Background: a battery module's plug joins the module below as it is lowered. This part carries the string current from a lug inside the case to a spring socket below. Lengths count from the front face of the plug's wall, towards the socket.

- 50 A continuous; 200,000 pins a year.
- It is pressed from the front into a plastic boss 11.5 mm long, whose hole is 10.94 mm for the first 5 mm and about 11.3 mm behind, and must not be pushed through by mating.
- Behind the boss, an M5 x 10 screw holds a 2 mm thick lug under an 11 mm washer, at about 4 kN.
- The socket's sprung lip has a 5.8 mm bore and grips at 8 to 9 mm. The socket is open to 20 mm.
- Earth pins touch when 9.6 mm of travel is left, signal pins at 2.9 mm. Power must touch at least 2 mm after earth and wipe 6 mm or more.
- A plastic tip, 3.5 mm long with a 2.4 x 4 mm stem, is glued into the end against fingers.

CuCr1Zr conducts nearly like copper but is hard enough to take a thread and repeated wiping, and the part is round throughout, so it is turned and silver plated.

The pin is 6 mm across: 28 mm², or 1.8 A/mm² at 50 A. At 15.5 mm long it touches with about 7.2 mm of travel left, 2.4 mm after earth and well before the signals. A short taper at the end opens the socket's lip.

The hole for the tip's stem is 2.5 mm across and 5 mm deep. Its drill point ends 9.75 mm from the wall, beyond the lip, so the 6 mm pin is solid wherever it carries the current.

A 12 mm head, 2 mm thick, stops against the wall and takes the mating force. The 11 mm shank is 12 mm long, so its end stands 0.5 mm proud of the boss and the lug is clamped on metal. It bears on 63 mm²: 4 kN gives 64 MPa. The M5 thread is 8.5 mm deep.

The model, in OpenSCAD:

```openscad
// Power pin.

$fn = 96;

pin_d = 6;
pin_l = 15.5;
stem_d = 2.5;
head_d = 12;
head_l = 2;
shank_d = 11;
shank_l = 12;
thread_l = 8.5;
tap_drill = 4.2;
tap_drill_l = 12;
lead_in = 0.5;

// Revolves (diameter, z) points about Z.
module turned(profile) {
    rotate_extrude()
        polygon([for (p = profile) [p[0] / 2, p[1]]]);
}

// The shank below its shoulder at z = 0, and the hole for its screw.
power_tail = [
    [0, tap_drill_l - shank_l],
    [tap_drill, tap_drill_l - shank_l - 0.3 * tap_drill],
    [tap_drill, thread_l - shank_l],
    [5, thread_l - shank_l],
    [5, -shank_l],
    [shank_d - 0.6, -shank_l],
    [shank_d, 0.3 - shank_l],
    [shank_d, 0]
];

hole = pin_l - 5;

turned(concat(power_tail, [
    [head_d, 0],
    [head_d, head_l],
    [pin_d, head_l],
    [pin_d, pin_l - lead_in],
    [pin_d - 0.4, pin_l],
    [stem_d, pin_l],
    [stem_d, hole],
    [0, hole - 0.3 * stem_d]
]));
```
